This part joins a horizontal arm to an upright profile. The arm carries a force-feedback hand device.

- The arm's end face is 32 mm wide and 50.8 mm high. Its underside is the datum for heights, and it can be tapped.
- The upright's front face is 50 mm wide, with a central flat of 20 mm. A T-slot with an 8.2 mm mouth runs up its middle and takes M8 slot nuts.
- The device's weight and the hand's force together make a moment of about 40 N m that tips the arm downward.
- The arm must be removable from the upright from the front, with an ordinary key.
- Nothing may stand out of the face that lies on the upright.
- Quantity: 40 a year, for dry rooms.

The moment tries to pull the top of the joint off the upright, so the plate reaches well above the arm. It runs from 30 mm below the datum to 122 mm above it and is as wide as the arm. If the top screw, at 108 mm, takes everything, it pulls 40 N m / 0.138 m = 290 N. At the arm's top edge this bends the 9.53 mm plate with 290 N x 57.2 mm = 16.6 N m, or 34 MPa, low for 5052-H32.

Two M8 screws at 12 and 38 mm hold the arm. They are countersunk from the upright's side, so that face stays flat. Three plain holes at -16, 68 and 108 mm take the screws into the slot nuts. They lie clear below and above the arm, where a key reaches them.

The outline is flat, so it is laser cut from sheet without tooling. The countersinks follow in a jig, then the plate is tumbled and anodised.

CAD program (CadQuery, mm):

```python
"""Arm plate."""

import cadquery as cq

ARM_PLATE_T = 9.53
ARM_PLATE_W = 32
ARM_SCREWS, ARM_PLATE_SCREWS = (12, 38), (-16, 68, 108)
CLEARANCE = {2: 2.4, 2.5: 2.9, 3: 3.4, 4: 4.5, 5: 5.5, 6: 6.6, 8: 9, 10: 11}

v0, v1 = ARM_PLATE_SCREWS[0] - 14, ARM_PLATE_SCREWS[-1] + 14

plate = (
    cq.Workplane("XY")
    .center(0, (v0 + v1) / 2)
    .rect(ARM_PLATE_W, v1 - v0)
    .extrude(ARM_PLATE_T)
    .edges("|Z")
    .fillet(5)
)

# Drilled from the underside: local x runs along the plate
plate = (
    plate.copyWorkplane(cq.Workplane("YX"))
    .pushPoints([(v, 0) for v in ARM_SCREWS])
    .cskHole(CLEARANCE[8], 2.24 * 8, 90)  # For an ISO 10642 head.
    .pushPoints([(v, 0) for v in ARM_PLATE_SCREWS])
    .hole(CLEARANCE[8])
)

result = plate
```
